Twenty-five identical links make one closed track of a toy robot, and a child must be able to join and part them by hand, without loose pins. The two wheels' axles lie 88 mm apart and 24 mm above the floor; each wheel has a disc of 17.2 mm radius and ten teeth up to 19.7 mm, which taper across the wheel from 3.6 to 1.0 mm, and the chain's pitch is 11.75 mm. Beside the track, fixed bricks begin 20.1 mm inward from its middle plane. The chain pulls up to 4 N, carries a robot of 450 g on hard floors and carpet, and must stay on when the robot turns on the spot. With two tracks to a robot, that is 1.5 million links a year.

At 1.5 million a year the link has to be one moulding with its own hinge. Acetal springs well and slides on itself.

Ten links round a wheel put the hinges at 19.0 mm, so a 3.6 mm barrel rests on the disc. From its ends stick 2.4 mm pegs, which snap into two lugs of the next link. Each lug's mouth is 2.05 mm wide, and a finger 0.85 mm thick on one side springs open; the thick side takes the pull. The eye lets each hinge stretch by 0.02 mm, which gives the closed chain some slack.

Two horns form a funnel for the tapering tooth and keep the chain from walking off sideways.

The shoe is 38 mm wide and clears the bricks beside it by 1.1 mm. Two round pads, 16 mm apart, reach 5.0 mm below the hinge line and meet the floor, as the axle height asks. They are cored from inside to keep the walls even.

The model, in CadQuery:

```python
"""Track link."""

import math
import cadquery as cq

P = 8
GAP = 0.1  # for small steps and slopes
DRAFT = 0.5  # degrees, on posts and cores
RIB = 1.2
AXLE_Z = 3 * P
LINK_PITCH = 11.75
LINK_WIDE = 38
TEETH = 10
LINK_LONG, PITCH_R = LINK_PITCH - 0.4, LINK_PITCH / 2 / math.sin(math.pi / TEETH)
SHOE_UNDER, SHOE_TOP, TREAD_TOP, PAD_TOP = 1.9, 3.0, 3.6, AXLE_Z - PITCH_R  # above the hinge line
TREAD_PITCH, TREAD_WIDE, PAD, PAD_FLAT, PAD_CORE = 4.2, 1.8, 7.6, 5.2, 4.4
BARREL, BARREL_LONG, PEG, PEG_PLAY, SIDE_PLAY = 3.6, 11.6, 2.4, 0.2, 0.15
LINK_SLACK = 0.02  # each hinge can be pulled so much longer: 0.7 of slack in the chain, against 25 x 0.015 of mould error
EYE, EYE_Y = PEG + PEG_PLAY, (PEG_PLAY - LINK_PITCH) / 2 - LINK_SLACK
FINGER, FINGER_SLOT, THROAT, THROAT_DEEP = 0.85, 0.7, (-1.15, 0.9), 1.1  # a lug's springing side, and its mouth from the eye
LUG_WIDE, LUG_LONG, LUG_RAMP = 2.2, 4.8, 0.6
LUG_X = (BARREL_LONG + LUG_WIDE) / 2 + SIDE_PLAY
LINK_NOTCH = LINK_PITCH / 2 - LUG_LONG / 2 - 0.5
HORN_X, HORN_ROOT_X, HORN_TIP_X, HORN_Y, HORN_RAMP = 3.5, 0.9, 2.6, (-2.8, 4.8), 1.6  # two horns make a funnel for the tooth


def turned(*points):
    """A solid of revolution about Z from (radius, height) corners."""
    return cq.Workplane("XZ").polyline(points).close().revolve(360, (0, 0, 0), (0, 1, 0))


def post(x, y, wide, long, root, tip):
    """A rib or block that stands from the height root to the height tip, with draft."""
    foot = cq.Plane(origin=(x, y, root), xDir=(1, 0, 0), normal=(0, 0, tip - root))
    return cq.Workplane(foot).rect(wide, long).extrude(abs(tip - root), taper=DRAFT)


def peg(d, root, tip):
    """A round boss or core about Z that is d across at its tip, with draft."""
    return turned((0, root), (d / 2 + abs(tip - root) * math.tan(math.radians(DRAFT)), root), (d / 2, tip), (0, tip))


def horn():
    """The guide horn on a link's +X side."""
    tip, (start, end) = -BARREL / 2, HORN_Y
    side = (
        cq.Workplane("YZ")
        .polyline([(start, SHOE_UNDER), (start + HORN_RAMP, tip), (end - GAP, tip), (end, SHOE_UNDER)])
        .close()
        .extrude(P, both=True)
    )
    return (
        cq.Workplane("XZ")
        .polyline([(HORN_ROOT_X, SHOE_UNDER), (HORN_TIP_X, tip), (HORN_X - GAP, tip), (HORN_X, SHOE_UNDER)])
        .close()
        .extrude(P, both=True)
        .intersect(side)
    )


def make_track_link():
    """Y runs along the chain and Z outward; the pegs at +Y snap into the lugs of the next link, whose thick side carries the pull."""
    hinge, notch, eye, tip = LINK_PITCH / 2, LINK_NOTCH, EYE / 2, -BARREL / 2
    nose, finger = -hinge - LUG_LONG / 2, EYE_Y + eye + FINGER

    link = cq.Workplane("XY", origin=(0, 0, SHOE_UNDER)).box(
        LINK_WIDE, LINK_LONG, SHOE_TOP - SHOE_UNDER, centered=(True, True, False)
    )
    treads = (
        cq.Workplane("XY", origin=(0, 0, SHOE_TOP))
        .rarray(1, TREAD_PITCH, 1, 3)
        .box(LINK_WIDE, TREAD_WIDE, TREAD_TOP - SHOE_TOP, centered=(True, True, False))
    )
    link = link.union(treads)
    link = link.union(turned((0, SHOE_TOP), (2.6, SHOE_TOP), (2.4, TREAD_TOP + 0.2), (0, TREAD_TOP + 0.2)))

    pad = turned((0, SHOE_TOP), (PAD / 2, SHOE_TOP), (PAD / 2, TREAD_TOP + GAP), (PAD_FLAT / 2, PAD_TOP), (0, PAD_TOP))
    core = peg(PAD_CORE, SHOE_UNDER, PAD_TOP - RIB)
    for x in (-P, P):
        link = link.union(pad.translate((x, 0, 0))).cut(core.translate((x, 0, 0)))

    link = link.cut(cq.Workplane("XY", origin=(0, -notch - 2, 0)).box(BARREL_LONG + 2 * SIDE_PLAY, 4, 3 * P))
    link = link.cut(
        cq.Workplane("XY", origin=(0, notch + 2, 0))
        .rarray(2 * LUG_X, 1, 2, 1)
        .box(2 * LUG_X - BARREL_LONG, 4, 3 * P)
    )

    axis = cq.Workplane("YZ", origin=(0, hinge, 0))
    link = link.union(axis.circle(BARREL / 2).extrude(BARREL_LONG / 2, both=True))
    link = link.union(axis.circle(PEG / 2).extrude(LUG_X + LUG_WIDE / 2, both=True))
    link = link.union(post(0, hinge - 1.05, BARREL_LONG, 1.7, SHOE_TOP, 0))
    link = link.union(horn()).union(horn().mirror("YZ"))
    for side in (1, -1):
        link = link.union(post(side * LUG_X, (nose + finger) / 2, LUG_WIDE, finger - nose, SHOE_TOP, tip))

    reach = LUG_X + LUG_WIDE
    ramp = (
        cq.Workplane("YZ")
        .polyline([(nose - 1, 0), (nose - 1, tip), (nose + LUG_RAMP, tip), (nose, 0)])
        .close()
        .extrude(reach, both=True)
    )
    centre = cq.Workplane("YZ", origin=(0, EYE_Y, 0))
    throat = (
        centre.polyline([
            (THROAT[1], 0), (THROAT[0], 0), (THROAT[0], -THROAT_DEEP),
            (-eye - GAP, -2), (eye, -2), (THROAT[1], -THROAT_DEEP),
        ])
        .close()
        .extrude(reach, both=True)
    )
    slot = (
        centre.polyline([(eye - FINGER_SLOT, 0), (eye, 0), (eye, SHOE_UNDER), (eye - FINGER_SLOT, SHOE_UNDER)])
        .close()
        .extrude(reach, both=True)
    )
    mouth = centre.circle(eye).extrude(reach, both=True).union(throat).union(slot)
    link = link.cut(ramp).cut(mouth)

    # a gusset behind each lug, clear of its finger
    start = finger + FINGER_SLOT
    for side in (1, -1):
        gusset = (
            cq.Workplane("YZ", origin=(side * LUG_X, 0, 0))
            .polyline([
                (start, SHOE_TOP), (start + GAP, tip), (start + RIB, tip), (notch, SHOE_UNDER),
                (notch, SHOE_TOP), (PAD_CORE / 2, PAD_TOP - 1), (-PAD_CORE / 2, PAD_TOP - 1),
            ])
            .close()
            .extrude(RIB / 2, both=True)
        )
        link = link.union(gusset)
    return link


result = make_track_link()
```
